A tilting camera sits at the nose of a hire drone, held from both sides between the hub's two decks; this is the piece on either side, 300 a year. Measured from the camera's pivot, the decks' facing surfaces lie 16.5 mm above and below and their front edges 4.5 mm behind. Each deck is 2 mm thick and has a slot 2.25 mm wide and 10.75 mm long, centred 17.8 mm behind the pivot. The camera weighs 6 g and is pinched by one M2 screw a side, at any tilt from level to 55° up; other cameras need that screw up to 9 mm further forward or back. Expect dust, knocks and -10 to 40 °C.

Pinching a 6 g camera needs a flat, stiff side and little else. I rout it from 2 mm carbon-fibre laminate, which enters the 2.25 mm slots with 0.25 mm of play.

A tab above and one below, each 10.5 mm long and 2 mm high, end flush with the decks' outer faces, so the decks trap the cheek without screws. Holes of 1.5 mm at the tabs' roots clear the round corners a router leaves, and the shoulders seat flat.

The pivot hole is 2.2 mm. A slot before and behind it takes the screw from 3.2 to 9.4 mm off the pivot, for the other cameras. A 1 mm bridge keeps the usual screw from sliding into either slot. The nose reaches about 17 mm ahead of the pivot, which leaves some 6 mm of laminate beyond the front slot. Four triangular windows save weight. Only friction holds the tilt, so a hard knock can turn the camera.

The part in CadQuery (millimetres):

```python
"""Camera cheek, drawn flat: origin on the camera's pivot, x backward, y upward.

TAB_Y, CAMERA_Y and the places of outline and windows along the drone count from the hub's centre, forward negative.
"""

import cadquery as cq

PLATE = 2
HUB_GAP = 33
M2_CLEAR = 2.2
TAB_Y = -98.2
TAB_L = 10.5
TAB_RELIEF = 1
CAMERA_Y = -116
CHEEK_NOSE, CHEEK_BROW, CHEEK_CHIN, CHEEK_TAIL, CHEEK_WAIST = (-134, 1), -114, -123, -85, -100
CHEEK_SLOT, CHEEK_BRIDGE = 21, 1  # slots for longer and shorter cameras
CHEEK_WINDOWS = [  # place along the drone, and height above the pivot
    [(-124, 4.2), (-108, 4.2), (-112.8, 12.6)], [(-110.4, 13), (-104.8, 3.6), (-94.5, 13)],
    [(-126.6, -3.8), (-120.4, -13.6), (-108, -3.8)], [(-117.6, -13.6), (-97, -13.6), (-104.4, -3.6)],
]


def rounded(corners, radius=0):
    """A polygon with round corners; a corner may bring its own radius as a third number."""
    points = [c[:2] for c in corners]
    shape = cq.Sketch().polygon([*points, points[0]])
    for c in corners:
        if r := c[2] if len(c) > 2 else radius:
            shape = shape.reset().vertices(cq.selectors.NearestToPointSelector((*c[:2], 0))).fillet(r)
    return shape.reset()


def cheek_outline():
    """The cheek's edge with its two tabs, from the camera's pivot."""
    half, tab = HUB_GAP / 2, TAB_L / 2
    edge = lambda s: [(TAB_Y - tab, s * half, 0), (TAB_Y - tab, s * (half + PLATE), 0.4), (TAB_Y + tab, s * (half + PLATE), 0.4), (TAB_Y + tab, s * half, 0)]
    corners = [(*CHEEK_NOSE, 3), (CHEEK_CHIN, -half, 4), *edge(-1), (CHEEK_TAIL - 2, -half, 1), (CHEEK_WAIST, 0, 3), (CHEEK_TAIL, half, 1), *edge(1)[::-1], (CHEEK_BROW, half, 3)]
    return rounded([(y - CAMERA_Y, z, r) for y, z, r in corners])


def cheek_reliefs():
    return [(TAB_Y - CAMERA_Y + sy * TAB_L / 2, sz * HUB_GAP / 2) for sy in (1, -1) for sz in (1, -1)]


def cheek_windows():
    return [rounded([(y - CAMERA_Y, z) for y, z in window], 0.85) for window in CHEEK_WINDOWS]


length = (CHEEK_SLOT - M2_CLEAR) / 2 - CHEEK_BRIDGE
cheek = cq.Workplane("XY").placeSketch(cheek_outline()).extrude(PLATE)
for window in cheek_windows():
    cheek = cheek.cut(cq.Workplane("XY").placeSketch(window).extrude(PLATE))

slots = (
    cq.Workplane("XY")
    .pushPoints([(s * (CHEEK_SLOT - length) / 2, 0) for s in (1, -1)])
    .slot2D(length, M2_CLEAR)
    .extrude(PLATE)
)
pivot = cq.Workplane("XY").circle(M2_CLEAR / 2).extrude(PLATE)
reliefs = cq.Workplane("XY").pushPoints(cheek_reliefs()).circle(TAB_RELIEF * 0.75).extrude(PLATE)

result = cheek.cut(slots).cut(pivot).cut(reliefs)
```
